Two short legs stand under the dividers of a long TV stand and keep its middle from sagging; each carries up to about 400 N and may be pushed at the floor with 200 N, and 20,000 are needed a year. A steel plate, 80 mm square and 3 mm thick, sits above the leg with its underside 155 mm over the floor and two holes for 4x30 screws, 20 mm apart about the centre. Below, a levelling glide with a 15 mm M6 stem and a foot 3 mm thick and 22 mm across must let the leg follow a floor that dips 3 mm.

Length comes first here, since 400 N on this section is only about 0.34 MPa. The leg is 150 mm long. With the glide's 3 mm foot and 2 mm of stem showing, that fills the 155 mm under the plate. The glide can go in 2 mm or out 4 mm, and at full reach 9 mm of thread is still engaged.

The section is 28 x 45 mm with 10 mm corner radii. The two screws lie along the longer side, and two of them stop the leg from turning on its plate. A 200 N sideways push pulls each with 200 × 155 / (2 × 14) = 1,107 N, in end grain, which has to be tested. The 28 mm width leaves almost 10 mm of wood beside the 8.5 mm hole for the glide's insert.

One constant section means that a moulded beech strip is simply sawn to length and bored at both ends.

CAD program (CadQuery, mm):

```python
"""Support leg, upright; z = 0 is its top, under the plate and 155 mm above the floor."""

import cadquery as cq

HEIGHT = 508
CASE_H = 350
SUPPORT_W, SUPPORT_D, SUPPORT_R = 28, 45, 10
HOLE_SPARE = 1  # depth under the insert and the screws
INSERT_L = 15
INSERT_PILOT = 8.5
PLATE_H = 3
SUPPORT_PITCH = 20
GLIDE_T = 3
GLIDE_OUT = 2
LONG_SCREW_L, LONG_SCREW_PILOT = 30, 2.8
BASE_Z = HEIGHT - CASE_H
SUPPORT_H = BASE_Z - PLATE_H - GLIDE_OUT - GLIDE_T

support = (
    cq.Workplane("XY")
    .rect(SUPPORT_W, SUPPORT_D)
    .extrude(-SUPPORT_H)
    .edges("|Z")
    .fillet(SUPPORT_R)
)

# support screw pilots
support = (
    support.faces(">Z")
    .workplane(origin=(0, 0, 0))
    .pushPoints([(0, -SUPPORT_PITCH / 2), (0, SUPPORT_PITCH / 2)])
    .hole(LONG_SCREW_PILOT, LONG_SCREW_L - PLATE_H + HOLE_SPARE)
)

# insert hole
support = (
    support.faces("<Z")
    .workplane(origin=(0, 0, -SUPPORT_H))
    .hole(INSERT_PILOT, INSERT_L + HOLE_SPARE)
)

result = support
```
